In a walking trainer a curved shell holds the wearer's thigh. This part joins that shell to a clamp on the machine's leg. The datum is midway between the clamp's two screws, X to the rear, Y up.

Requirements:
- Clamp on the outer side: two M5 at (±33, 0), which come from outside and reach 5 mm past the clamp's mounting face.
- Shell on the wearer's side, with a flat back: four M4 at (−22, 10), (6, 10), (−22, 38) and (6, 38), which come from inside the shell and reach 6 mm past its back.
- Padding covers the shell, and the machine's leg passes 2 mm from the outer side, so neither leaves room for nuts.
- The leg pushes fore and aft with 390 N, 80 mm inboard of the clamp's face.
- Forty a year.

Screws arrive from both sides and there is no room for nuts, so the piece is a flat plate with threads of its own. At 6 mm thick it gives the M5 screws 5 mm of thread, one diameter, and the M4 screws end flush with its far face.

The push bends the plate with 390 N × 80 mm = 31 N m. The weakest upright section runs through a pair of M4 holes above the notch, 66 high less 8 for the holes. That gives 31,000 / (58 × 6² / 6) = 90 MPa, which is low for 7075.

The outline is 116 by 90 with 8 mm corners. A notch in the lower edge, 50 wide and 24 deep, takes about 20 g from where no screw sits. A laser cuts the outline from sheet, and only the six holes are left to drill and tap.

CAD program (CadQuery, mm):

```python
"""Thigh cuff plate."""

import cadquery as cq


def grid(xs, ys):
    return [(x, y) for x in xs for y in ys]


def both(*sizes):
    return [side * size for size in sizes for side in (-1, 1)]


SHEET_T = 6
THIGH_PLATE = (116, 90)
PLATE_NOTCH = (50, 24)
CLAMP_SCREWS = grid(both(33), [0])
CUFF_SCREW_PITCH = 28

# How far the shell lies above and ahead of its clamp's place, and its rows of screws on the plate
CUFF_ABOVE = 38
CUFF_AHEAD = 8
CUFF_ROWS = [-CUFF_SCREW_PITCH, 0]

# On its plate, with X rearward.
cuff_screws = [(x - CUFF_AHEAD, y + CUFF_ABOVE) for x, y in grid(both(CUFF_SCREW_PITCH / 2), CUFF_ROWS)]

y, notch = THIGH_PLATE[1] / 2, PLATE_NOTCH[0] / 2
notch_top = PLATE_NOTCH[1] - y

plate = cq.Workplane("XY").box(*THIGH_PLATE, SHEET_T).edges("|Z").fillet(8)

# The notch, open at the plate's lower edge
plate = plate.cut(cq.Workplane("XY").center(0, -y).box(PLATE_NOTCH[0], 2 * PLATE_NOTCH[1], 2 * SHEET_T))
plate = (
    plate.edges("|Z")
    .edges(cq.selectors.BoxSelector((-notch - 1, notch_top - 1, -SHEET_T), (notch + 1, notch_top + 1, SHEET_T)))
    .fillet(6)
)
plate = (
    plate.edges("|Z")
    .edges(cq.selectors.BoxSelector((-notch - 1, -y - 1, -SHEET_T), (notch + 1, -y + 1, SHEET_T)))
    .fillet(3)
)

# Tapped holes for the clamp's and the cuff's screws
clamp_holes = cq.Workplane("XY").pushPoints(CLAMP_SCREWS).circle(5 / 2).extrude(SHEET_T, both=True)
cuff_holes = cq.Workplane("XY").pushPoints(cuff_screws).circle(4 / 2).extrude(SHEET_T, both=True)

result = plate.cut(clamp_holes).cut(cuff_holes)
```
